- Seals a motor's power lead where it enters a plastic cap. Must keep out dust and water jets (IP65) and stand oil mist.
- Lead: round, 6.8 mm across. Its axis runs 4.35 mm above the flat gasket that closes the cap's foot, measured with the gasket pressed from 1.5 to 1.2 mm.
- Cap: its mouth is an arch round the lead's axis, 8.4 mm wide, open down to the gasket, with sides that spread by about 0.12 mm each on the way down. The wall there is 1.2 mm thick, and the mouth's outer edge is flared over the first 0.6 mm.
- Directly behind the wall is a groove of the same shape, 10.4 mm wide and 1.3 mm long along the lead at its crown. As a lead-in it lengthens to 1.5 mm at 1 mm above the gasket and to 2 mm at the gasket.
- The cap is lowered over lead and seal from above.
- Pull and twist on the lead are taken elsewhere.
- 20,000 a year.

A round grommet would leave the arch's lower corners open, so the bush copies the arch and stands on the gasket with a flat foot. NBR stands oil. It is transfer moulded, parted at the back of its flange.

Sealing comes from small squeezes all round. The hole is 6.5 mm, 0.15 mm tight on each side of the lead. The front part is 8.6 mm wide in the 8.4 mm mouth. The flange is 10.6 mm wide in the 10.4 mm groove, and as thick as the groove is long at the crown. At the foot it has 0.35 mm of play each way, but the groove's walls still keep it from being pushed out or drawn in. Under the foot, bush and gasket are both rubber and share a squeeze of 0.3 mm, so the gasket is pressed less there than beside it, where the stiff cap presses it the full 0.3 mm. This is the weakest part of the seal, and a test with water jets must show that it holds.

More squeeze would make the cap hard to lower. For the same reason the sides spread by 0.15 mm toward the foot. About 1.05 mm of rubber remains beside the lead at the mouth and 1.1 mm under it. That is thin, but the bush only has to seal.

The model, in FreeCAD:

```python
"""Power bush. Fills the cap's mouth round the lead; its flange is squeezed in the groove behind the mouth.

Drawn in its place on the motor: z runs along the lead into the cap, from the motor's mounting face, and y up from the shaft's axis.
The lead's axis is at y = 45.3, the pressed gasket's top at y = 40.95 and the cap's outer face at z = 25.5.
"""

from math import radians, tan
import FreeCAD as App
import Part
from FreeCAD import Vector

FLANGE = 80
STACK_FROM = 14
DRAFT = 1
STOCK = 0.5
SLOPE = tan(radians(DRAFT))
BODY_TOP = FLANGE / 2 - (STACK_FROM + STOCK) * SLOPE
BUSH_SQUEEZE = 0.1
BUSH_GRIP = 0.15
CAP_FROM = 25.5
CAP_MOUTH = 8.4
CAP_GASKET_GAP = 1.2
MOUTH_T = 1.2
POWER_BUSH_W = 10.6
POWER_BUSH_T = 1.3
LEAD_D = 6.8
POWER_LEAD_Y = 45.3
CAP_FOOT = BODY_TOP + CAP_GASKET_GAP
POWER_BUSH_TO = CAP_FROM + MOUTH_T + POWER_BUSH_T


def arch(width, z, foot=CAP_FOOT):
    """The bush's outline: an arch round the lead's axis, closed by a flat foot on the gasket."""
    r = width / 2
    left = Vector(-r, POWER_LEAD_Y, z)
    right = Vector(r, POWER_LEAD_Y, z)
    crown = Part.Arc(left, Vector(0, POWER_LEAD_Y + r, z), right).toShape()
    sides = Part.makePolygon([right, Vector(r + 0.15, foot, z), Vector(-r - 0.15, foot, z), left])
    return Part.Face(Part.Wire([crown] + sides.Edges))


bush = arch(CAP_MOUTH + 2 * BUSH_SQUEEZE, CAP_FROM + 0.4).extrude(Vector(0, 0, MOUTH_T))
flange = arch(POWER_BUSH_W, CAP_FROM + MOUTH_T).extrude(Vector(0, 0, POWER_BUSH_T))
bush = bush.fuse(flange).removeSplitter()
hole = Part.makeCylinder(LEAD_D / 2 - BUSH_GRIP, POWER_BUSH_TO - CAP_FROM + 1, Vector(0, POWER_LEAD_Y, CAP_FROM))

result = bush.cut(hole)
Part.show(result)
```
